- Leads a toothed belt round a corner, running on the belt's smooth back.
- Belt: 20 mm wide with steel cords. It may not be bent backwards over less than 30 mm diameter. The drive pulley beside the roller guides it sideways.
- The belt wraps the roller by 104°, with at most 570 N in it, at 1.5 m/s.
- The roller turns on two ball bearings of 10 × 22 × 6 mm on a fixed axle. A sleeve 12 mm long and 13 mm in diameter holds their inner rings apart.
- The walls beside it are 48 mm apart.
- Low inertia helps, as it reverses at every stroke.
- 240 a year.

Because the belt sets the least diameter, the tread is 30 mm, with nothing added that would only raise inertia. It is 24 mm wide, 2 mm more than the belt on each side, and plain: the pulley next to it already keeps the belt in line.

The most the belt can press is 2 × 570 × sin 52° = 900 N, or 450 N a bearing. The bearings sit in seats of 21.99 mm, a light press fit, 6 mm deep from each end. That leaves 12 mm between the seats' shoulders, the same as the sleeve between the inner rings, so the bearings aren't loaded sideways. Between the shoulders the bore is 20 mm, well clear of the sleeve, and over the seats the wall is still 4 mm.

6061-T6 keeps it light. It is turned from bar; the second seat is bored with the finished tread held in a collet, so that both seats run true to it.

The model, in CadQuery:

```python
"""Roller."""

import cadquery as cq

LEAD_IN = 0.5
BEARING_PRESS = 0.01  # of a bearing's outer ring in its seat, on the diameter
PULLEY_W = 24
ROLLER_D = 30  # the least that a steel-cord T5 belt may be bent backwards over
IDLER_BEARING = (10, 22, 6, 13.8)
IDLER_SEAT = IDLER_BEARING[1] - BEARING_PRESS


def turned(profile):
    """Revolves a profile of (radius, place along the axis)."""
    return cq.Workplane("XZ").polyline(profile).close().revolve(360, (0, 0, 0), (0, 1, 0))


r, h, seat_r, depth = ROLLER_D / 2, PULLEY_W / 2, IDLER_SEAT / 2, IDLER_BEARING[2]
half = [(IDLER_BEARING[1] / 2 - 1, h - depth), (seat_r, h - depth), (seat_r, h - LEAD_IN), (seat_r + LEAD_IN, h), (r - LEAD_IN, h), (r, h - LEAD_IN)]
roller = turned(half + [(u, -v) for u, v in half[::-1]])

result = roller
```
